Front half of the insulating case of a window-type current transformer. Datum: seam, centre line, mounting plane.

- Conductor axis 41 mm up: bars 40 x 10 or 30 x 20 mm, flat or upright, or 32 mm cable.
- A 4.2 mm thread-forming screw, 29.5 mm from the seam, presses down on the bar with up to 600 N.
- Wound ring: 46.2 mm bore, 66.3 mm outside, ending 16.4 mm from the seam under a 5 mm pad.
- Two terminal strips, tops 82.2 mm up; M4 screws 14.5 mm either side, 11.5 mm from the seam. Wires to 6 mm².
- Plate screws: M4, 30 mm either side, 30 mm from the seam.
- Or a 35 ±0.3 mm rail, 1 mm thick, front edge 17 mm from the seam, pressed towards the rear half.
- Snap-on cover, 50.4 x 40.4 mm inside, over the terminals; seal tab 5.6 x 2 mm.
- Rear half: rebate 0.75 mm wide, 1.05 mm deep from its rim, which stands 0.15 mm off the seam until welded.
- 3 kV test, 50 °C, 50,000 a year.

Ring and conductor leave little between them: a 40.8 x 10.8 mm slot is 42.2 mm across its corners, inside a 46.2 mm bore. The tunnel wall is therefore only 1.3 mm; the outer wall is 1.5 mm. Flame-retardant polycarbonate is stiff, insulates and welds well.

The half is moulded along the conductor with 0.5° draft. The window narrows to the face, so the bar bears on the end wall. Only the lug's upright pilot hole needs a slide. Two ribs behind the lug carry the screw's thrust into tunnel and deck.

A 0.6 mm lip enters the rear half's rebate and carries a 0.3 mm ridge that melts in ultrasonic welding. The step blocks a straight path through the seam.

Hooks reach 2.1 mm under the rail. Two beams, 4.7 mm thick at the root and 2.1 mm near the tip, are bent 0.9 mm by a 35 mm rail and press it towards the rear half. The taper spreads the strain along the beam.

The part in build123d (millimetres):

```python
"""Front half."""

from math import radians, tan
from build123d import *

WIDTH, HEIGHT, FACE = 70, 96, 25
BASE_Z, SHOULDER_Z, DECK_Z, DECK_X = 4.3, 66, 81, 27.2
SHOULDER_R, EDGE_R, PLAY = 3, 0.8, 0.2
WALL, TUNNEL_WALL, LOADED_WALL, RIB, DRAFT = 1.5, 1.3, 2, 1.1, 0.5
SLOPE = tan(radians(DRAFT))
LIP = 0.6
LIP_H = 1.2
RIDGE_H, RIDGE_ANGLE = 0.3, 60  # energy director on the lip
RIM_Y = RIDGE_H / 2  # the halves are drawn as set up for welding; the ridge melts and the seam closes by RIDGE_H
MARK_X, MARK_Z, MARK_D, MARK_LINE, MARK_H = 27.5, 53, 8.5, 0.6, 0.2
AXIS_Z, BARS, CABLE_D, BAR_PLAY = 41, ((40, 10), (30, 20)), 32, 0.8
LUG_X, LUG_Z, LUG_ANGLE, LUG_R, LUG_HOLE = 14.5, (68.5, 80), 40, 9, 3.6
LUG_PIN = (LUG_HOLE / 2 - 0.1, LUG_HOLE / 2 + 0.1)  # radii of the tapered pilot hole for a 4.2 screw for plastics
HOLLOW_X, HOLLOW_R, HOLLOW_H = 5.2, 2.6, 6.8
STRUT_X = (4.3, 5.6)  # two ribs behind the lug carry the screw's thrust to tunnel and deck
HOUSE_X, HOUSE_Y, HOUSE_R, VALLEY_X, VALLEY_Z, BEVEL = 25, 20, 1.2, 8.4, 92, 1.7
ENTRY_X, ENTRY_Z, FUNNEL = (16.7, 22.1), (82, 89.3), 12
PANEL_X, PANEL_Z, PANEL_DEEP = (5.1, 15.1), (82.6, 88.7), 0.4
DRIVER_SLOT = 5
NOTCH_X, NOTCH_Z, NOTCH_Y = 3.2, 87, 14.5
VEE_X, VEE_W, VEE_Z, VENT_W, VEE_Y = 6, 4, 90, 1.4, 13
SNAP_Y, SNAP_Z, SNAP_R, SNAP_RECESS, PRY_Y, PRY_Z = 4.3, 84.1, 0.8, 0.2, 2.5, 79.9
INNER_Y = HOUSE_Y - WALL - PANEL_DEEP
SOCKET_X, SOCKET_Y = 2.95, 6.5  # the seal tab's socket, behind the notch
FOOT_X, FOOT_Y, FOOT_H, FIX_PITCH, FIX_SLOT = 25.2, 34.5, 4.5, 60, 4.8
RAIL_W, RAIL_T, RAIL_SLOT, FLOOR_Z, SEAT_Y, ARCH_Z, LEAD_IN = 35, 1, 1.2, 3.1, 13, 4, 0.5
HOOK_ROOT = 19.5
HOOK_TIP = 15
CATCH_ROOT = 18.6
WEDGE, LEDGE_Z = 0.6, FLOOR_Z - RAIL_SLOT
RAIL_Y = CATCH_ROOT - WEDGE + RAIL_SLOT - RAIL_T  # the rail's rear edge
BEAM_X, BEAM_Z = 2.3, (0.5, 3.3)
BEAM_ROOT, BEAM_TIP, PRELOAD, BEAM_TRAVEL = 4.7, 2.1, 0.9, 2.7  # the catches are free after 2.1
NOSE_W, NOSE_Y = 2.4, RAIL_W + RIDGE_H - RAIL_Y - PRELOAD  # the beams' noses, drawn free
CORE_ID = 51.5
CORE_W = 28
CAP_T = 0.8
CAP_PLAY = 0.25
LAYER = 1.4
TAPE_T = 0.18
CAP_IN = CORE_ID / 2 - CAP_PLAY - CAP_T
COIL_Y = CORE_W / 2 + CAP_T + LAYER
BORE_R, RING_Y = CAP_IN - LAYER - TAPE_T, COIL_Y + TAPE_T
PAD_ID, PAD_OD, PAD_T, PAD_SQUEEZE = 47, 64, 5, 1.5
SCREW_X = 14.5
SCREW_Y = 11.5
STRIP_Z = 82.2
STRIP_T = 1.5
POCKET_X, POCKET_Y, POCKET_Z, POCKET_WALL, POCKET_SLOT = 9.8, 4, STRIP_Z - STRIP_T, 1.6, 6.2
BAR_SCREW_Y = 29.5
PRONG_H = 3.3


def drawn(profile, start, end, angle=DRAFT):
    """A profile in x and z, run from one distance off the seam to another, tapering on the way."""
    plane, solids = Plane.XZ.offset(start), []
    for face in profile.faces():
        with BuildPart() as prism:
            extrude(plane * face, end - start, dir=plane.z_dir)
            draft(prism.faces() - prism.faces().filter_by(Axis.Y), plane, angle if end > start else -angle)
        solids += prism.solids()
    return Part(solids)


def symmetric(*right):
    """The outline through these points and their mirror images."""
    with BuildSketch() as outline:
        Polygon(*right, *[(-x, z) for x, z in reversed(right)], align=None)
    return outline.sketch


def pair(xs, zs, radius=0):
    """A rectangle between two x and two z, and its mirror image."""
    with BuildSketch() as both:
        with Locations((sum(xs) / 2, sum(zs) / 2), (-sum(xs) / 2, sum(zs) / 2)):
            Rectangle(xs[1] - xs[0], zs[1] - zs[0])
        if radius:
            fillet(both.vertices(), radius)
    return both.sketch


def body_outline(inset=0, bottom=BASE_Z):
    with BuildSketch() as outline:
        add(symmetric((WIDTH / 2, bottom), (WIDTH / 2, SHOULDER_Z), (DECK_X, DECK_Z)))
        if inset:
            offset(amount=-inset)
            fillet(outline.vertices().group_by(Axis.Y)[0], EDGE_R)
        fillet(outline.vertices().group_by(Axis.Y)[-2], SHOULDER_R - inset)
    return outline.sketch


def house_outline(inset=0):
    with BuildSketch() as outline:
        add(symmetric((HOUSE_X, DECK_Z - WALL - 2 * inset), (HOUSE_X, HEIGHT), (VALLEY_X + BEVEL, HEIGHT),
                      (VALLEY_X, HEIGHT - BEVEL), (VALLEY_X, VALLEY_Z)))
        if inset:
            offset(amount=-inset, kind=Kind.INTERSECTION)
        else:
            fillet(outline.vertices().filter_by_position(Axis.Y, VALLEY_Z + 1, HEIGHT + 1), HOUSE_R)
    return outline.sketch


def ring_room():
    """The inside of the body; its deck is thicker under the pry notches, which stay blind."""
    return body_outline(WALL) - pair((HOUSE_X - WALL, WIDTH), (PRY_Z - TUNNEL_WALL, HEIGHT))


def window(grow=0):
    """The stepped window at the seam, where it is widest, or a line round it."""
    extra = BAR_PLAY + 2 * (grow + FACE * SLOPE)
    with BuildSketch() as outline:
        with Locations((0, AXIS_Z)):
            for wide, thick in BARS:
                for turn in (0, 90):
                    Rectangle(wide + extra, thick + extra, rotation=turn)
        if grow:
            fillet(outline.vertices().sort_by_distance((0, AXIS_Z))[-8 * len(BARS):], grow)
        with Locations((0, AXIS_Z)):
            Circle((CABLE_D + extra) / 2)
    return outline.sketch


def step_joint(width):
    """The lip's bands: round the tunnel, and all round the body and the terminal housing."""
    inside = ring_room() + house_outline(WALL)
    with BuildSketch() as bands:
        offset(inside, width, kind=Kind.INTERSECTION)
        add(inside, mode=Mode.SUBTRACT)
        add(window(TUNNEL_WALL))
        add(window(TUNNEL_WALL - width), mode=Mode.SUBTRACT)
    return bands.sketch


def room():
    """The inside of a half, before its ribs."""
    with BuildPart() as inside:
        add(drawn(ring_room(), 0, FACE - WALL))
        add(drawn(window(TUNNEL_WALL), 0, FACE, -DRAFT), mode=Mode.SUBTRACT)
        fillet(inside.faces().sort_by(Axis.Y)[0].edges(), WALL / 3)
        add(drawn(house_outline(WALL), 0, INNER_Y))
        coring = pair((0, HOLLOW_X - WALL), (LUG_Z[0] + LOADED_WALL, LUG_Z[1] - LOADED_WALL), EDGE_R)
        add(drawn(coring, FACE - WALL, BAR_SCREW_Y - LUG_HOLE / 2 - LOADED_WALL))  # behind the lug
    return inside.part


def pry_notches():
    return drawn(pair((HOUSE_X, DECK_X + WALL), (PRY_Z, DECK_Z + 1)), 0, PRY_Y)


def snap_recesses():
    return drawn(pair((HOUSE_X - SNAP_RECESS, HOUSE_X + 1), (DECK_Z, SNAP_Z - 1.5 * SNAP_R)), 0, SNAP_Y)


def seal_notch():
    """The notch between the terminals, and the socket under the roof behind it."""
    notch = drawn(pair((0, NOTCH_X), (NOTCH_Z - PLAY / 2, HEIGHT)), NOTCH_Y, FACE, -DRAFT)
    return notch + drawn(pair((0, SOCKET_X), (NOTCH_Z, NOTCH_Z + PRONG_H + PLAY / 2)), SOCKET_Y, NOTCH_Y, -DRAFT)


def lug():
    """A rounded gusset with a pilot hole, cored from both sides."""
    middle, height, reach = sum(LUG_Z) / 2, LUG_Z[1] - LUG_Z[0], LUG_X * tan(radians(LUG_ANGLE))
    with BuildPart() as part:
        with BuildSketch(Plane.XY.offset(LUG_Z[0])) as plan:
            Polygon((LUG_X, -FACE), (-LUG_X, -FACE), (0, -FACE - reach), align=None)
            fillet(plan.vertices().sort_by(Axis.Y)[0], LUG_R)
        extrude(amount=height, dir=(0, 0, 1))
        draft(part.faces().filter_by(Axis.Z), Plane.XZ.offset(FACE), DRAFT)
        with BuildSketch(mode=Mode.PRIVATE) as hollows:
            with BuildLine():
                x = HOLLOW_X + HOLLOW_R
                sides = Polyline((x, middle - HOLLOW_R), (LUG_X + 1, middle - HOLLOW_H / 2),
                                 (LUG_X + 1, middle + HOLLOW_H / 2), (x, middle + HOLLOW_R))
                ThreePointArc(sides @ 1, (HOLLOW_X, middle), sides @ 0)
            make_face()
            mirror(about=Plane.YZ)
        add(drawn(hollows.sketch, FACE, FACE + reach, -DRAFT), mode=Mode.SUBTRACT)
        with Locations((0, -BAR_SCREW_Y, middle)):
            Cone(*LUG_PIN, height, mode=Mode.SUBTRACT)
    return part.part


def feet(*jaw):
    """Two forked feet. Their heels take the rail's lip; the jaw runs, in y and z, from the slot's root to the sole."""
    root, (tip, land), heel = jaw[0][0], jaw[-2], jaw[-1][0]
    with BuildPart() as part:
        add(drawn(pair((FOOT_X, WIDTH / 2), (-heel * SLOPE, FOOT_H)), 0, FOOT_Y))
        add(drawn(pair((0, FOOT_X + 2 * FACE * SLOPE), (-1, FOOT_H + 1)), 0, FACE), mode=Mode.SUBTRACT)
        with BuildSketch():
            with Locations((FIX_PITCH / 2, -FOOT_Y), (-FIX_PITCH / 2, -FOOT_Y)):
                SlotCenterToCenter(2 * FOOT_Y - FIX_PITCH + 1, FIX_SLOT, rotation=90)
        extrude(amount=FOOT_H, mode=Mode.SUBTRACT)
        fillet(part.edges().filter_by(Axis.Z, tolerance=1).group_by(Axis.Y)[0], LEAD_IN)
        with BuildSketch(Plane.YZ):
            Polygon((0, -1), (0, ARCH_Z), (-SEAT_Y, FLOOR_Z + (root - SEAT_Y) * SLOPE), (-root, FLOOR_Z),
                    *[(-y, z) for y, z in jaw[:-1]], (-heel - (heel - tip) / land, -1), align=None)
        extrude(amount=WIDTH, both=True, mode=Mode.SUBTRACT)
    return part.part


def case_half(*jaw):
    """All that the two halves share."""
    inside = room()
    with BuildPart() as half:
        # Shell, terminal housing and window tunnel
        add(drawn(body_outline(bottom=0), 0, FACE))
        fillet(half.faces().sort_by(Axis.Y)[0].edges(), EDGE_R)
        add(drawn(pair((0, WIDTH), (-1, BASE_Z)), 0, FACE), mode=Mode.SUBTRACT)
        with BuildPart() as house:
            add(drawn(house_outline(), 0, HOUSE_Y))
            rim = house.faces().sort_by(Axis.Y)[0].edges()
            fillet([edge for edge in rim if abs(edge.center().X) > 1], EDGE_R)
        add(lug())
        add(inside, mode=Mode.SUBTRACT)
        add(drawn(window(), 0, FACE), mode=Mode.SUBTRACT)
        add(feet(*jaw))
        # Four ribs on the tunnel seat the taped ring
        with BuildSketch(mode=Mode.PRIVATE) as seats:
            with Locations((0, AXIS_Z)), PolarLocations(BORE_R - CORE_W / 2 * SLOPE, 4):
                Rectangle(WALL, RIB, align=(Align.MAX, Align.CENTER))
            fillet(seats.vertices(), RIB / 3)
        add(drawn(seats.sketch, POCKET_Y, FACE - WALL, -DRAFT))
        # A ring rib presses the pad on the winding; the lug's struts cross it
        rib_y = RING_Y + PAD_T - PAD_SQUEEZE
        with BuildSketch(mode=Mode.PRIVATE) as rib:
            with Locations((0, AXIS_Z)):
                Circle((PAD_ID + PAD_OD) / 4 + RIB / 2)
                Circle((PAD_ID + PAD_OD) / 4 - RIB / 2, mode=Mode.SUBTRACT)
        add(drawn(rib.sketch, rib_y, FACE - WALL, -2 * DRAFT))
        add(inside & drawn(pair(STRUT_X, (AXIS_Z, DECK_Z)), rib_y, FACE, -DRAFT))
        # Terminal pockets: a slotted shelf under the strip and a guide wall beside it, flared at their mouth
        bay = pair((POCKET_X, WIDTH), (POCKET_Z, HEIGHT))
        pocket = pair((POCKET_X - POCKET_WALL, HOUSE_X - WALL / 2), (POCKET_Z - POCKET_WALL, VALLEY_Z - WALL / 2)) - bay
        pocket -= pair((SCREW_X - POCKET_SLOT / 2, SCREW_X + POCKET_SLOT / 2), (0, HEIGHT))
        add((inside & drawn(pocket, FACE - WALL, POCKET_Y)) - drawn(bay, POCKET_Y + WALL, 0, -FUNNEL))
        # Pry notches, wire entries, marking panels and screwdriver slots
        add(pry_notches(), mode=Mode.SUBTRACT)
        add(drawn(pair(ENTRY_X, ENTRY_Z), HOUSE_Y, INNER_Y, FUNNEL), mode=Mode.SUBTRACT)
        add(drawn(pair(PANEL_X, PANEL_Z, EDGE_R), HOUSE_Y, HOUSE_Y - PANEL_DEEP), mode=Mode.SUBTRACT)
        with BuildSketch(Plane.XY.offset(HEIGHT)):
            with Locations((SCREW_X, -HOUSE_Y), (-SCREW_X, -HOUSE_Y)):
                SlotCenterToCenter(2 * (HOUSE_Y - SCREW_Y), DRIVER_SLOT, rotation=90)
        extrude(amount=-WALL - INNER_Y * SLOPE, mode=Mode.SUBTRACT)
        # Seat of the seal tab, and a vee with a vent on each side of it
        add(drawn(pair((0, NOTCH_X + TUNNEL_WALL), (NOTCH_Z - TUNNEL_WALL, VALLEY_Z - WALL / 2)), INNER_Y, SOCKET_Y))
        add(seal_notch(), mode=Mode.SUBTRACT)
        with BuildSketch(mode=Mode.PRIVATE) as vees:
            with Locations((VEE_X, 0), (-VEE_X, 0)):
                add(symmetric((VENT_W / 2, VEE_Z), (VENT_W / 2, VEE_Z + 1), (VEE_W / 2, VALLEY_Z)))
        add(drawn(vees.sketch, VEE_Y, HOUSE_Y, -DRAFT), mode=Mode.SUBTRACT)
        # Snap ribs for the cover, with a 45 degree flank below so that it pulls off, and the rings of the polarity marks
        with BuildSketch(mode=Mode.PRIVATE) as ribs:
            with Locations((HOUSE_X, SNAP_Z), (-HOUSE_X, SNAP_Z)):
                Circle(SNAP_R)
                Rectangle(SNAP_R, SNAP_R, rotation=-135, align=Align.MIN)
        add(drawn(ribs.sketch, 0, SNAP_Y))
        with BuildSketch(Plane.XZ.offset(FACE)):
            with Locations((MARK_X, MARK_Z), (-MARK_X, MARK_Z)):
                Circle(MARK_D / 2)
                Circle(MARK_D / 2 - MARK_LINE, mode=Mode.SUBTRACT)
        extrude(amount=MARK_H)
        split(bisect_by=Plane.XZ.offset(RIM_Y))
    return half.part


heel = HOOK_TIP + LEAD_IN
with BuildPart() as half:
    add(case_half((HOOK_ROOT, LEDGE_Z), (heel, LEDGE_Z - (HOOK_ROOT - heel) * SLOPE), (HOOK_TIP, LEDGE_Z - LEAD_IN),
                  (HOOK_TIP, LEAD_IN), (heel, 0)))
    add(snap_recesses(), mode=Mode.SUBTRACT)
    extrude(Plane.XZ.offset(RIM_Y) * step_joint(LIP), RIM_Y + LIP_H - RIDGE_H, dir=(0, 1, 0))
    add(drawn(step_joint(LIP), RIDGE_H - LIP_H, -LIP_H, RIDGE_ANGLE / 2))
    # Two tapered spring beams, whose noses keep the rail under the rear catches
    with BuildSketch(mode=Mode.PRIVATE) as plan:
        Polygon((BEAM_X, -FACE), (FOOT_X + 1, -FACE), (FOOT_X + 1, -HOOK_ROOT), (FOOT_X - 1, BEAM_ROOT - FACE),
                (BEAM_X + NOSE_W, BEAM_TIP - FACE), (BEAM_X + NOSE_W - PLAY, -NOSE_Y), (BEAM_X + PLAY, -NOSE_Y), align=None)
        mirror(about=Plane.YZ)
    add(extrude(plan.sketch, BASE_Z, dir=(0, 0, 1), mode=Mode.PRIVATE) & drawn(pair((0, WIDTH), BEAM_Z), FACE, SEAT_Y))
    # Stops in the hooks end the beams' travel
    add(drawn(pair((FOOT_X + 2 * WALL, WIDTH / 2 - WALL), (1, BASE_Z)), HOOK_ROOT, NOSE_Y + BEAM_TRAVEL))

result = half.part
```
